- Clamps the layers of a French press's filter and stops the rod from unscrewing. The user loosens it with wet fingers, without tools, to wash the filter.
- Datum: the upper face of the top filter plate, on the rod's axis.
- An 8 mm stem stands up through the plate to 9.8 mm. The plate's hole for it is 8.2 mm.
- The rod has an M5 × 0.8 thread from 4.3 to 18.3 mm.
- The plate's flow holes begin at 13 mm radius and must stay open.
- With the plunger raised, the lid's guide comes down to 25 mm.
- While pressing, the plate pushes up with as much as 40 N, 60 N at worst.
- Always in hot coffee.
- 100,000 a year.

The nut must reach over the stem to press on the plate, so it is a tall sleeve with its thread at the top only. It is turned from 304 bar in one chucking.

The recess is 8.3 mm across and 10.5 mm deep. It clears the stem by 0.15 mm a side and 0.7 mm above, so the clamping force goes into the plate and not the stem. The 12 mm outside leaves a bearing ring of about 48 mm² round the hole.

Above the drill's cone, about 5.5 mm of M5 thread remains, up to the top at 17 mm. That keeps it on the rod's thread and 8 mm below the guide.

For wet fingers there is a straight knurl, 9 mm long, with 38 grooves 0.3 mm deep. The top edge is rounded 2 mm.

CAD program (CadQuery, mm):

```python
"""Lock nut."""

from math import radians, tan
import cadquery as cq

thread_d = 5
nut_d, nut_h, nut_round = 12, 17, 2
knurl_z, knurl_h, knurl_count, knurl_depth = 6, 9, 38, 0.3  # straight knurl for wet fingers
recess_d, recess_h = 8.3, 10.5  # clears the stem, so that the nut bears on the plates
drill_point, edge_break = 118, 0.3


def slope(angle):
    return tan(radians(angle))


point = (recess_d - thread_d) / 2 / slope(drill_point / 2)
nut = (
    cq.Workplane("XZ")
    .moveTo(recess_d / 2, 0)
    .lineTo(nut_d / 2 - edge_break, 0)
    .lineTo(nut_d / 2, edge_break)
    .lineTo(nut_d / 2, nut_h - nut_round)
    .tangentArcPoint((-nut_round, nut_round))
    .lineTo(thread_d / 2, nut_h)
    .lineTo(thread_d / 2, recess_h + point)
    .lineTo(recess_d / 2, recess_h)
    .close()
    .revolve(360, (0, 0, 0), (0, 1, 0))
)
knurl = (
    cq.Workplane("XY")
    .workplane(offset=knurl_z)
    .polarArray(nut_d / 2, 0, 360, knurl_count)
    .polygon(4, 2 * knurl_depth)
    .extrude(knurl_h)
)

result = nut.cut(knurl)
```
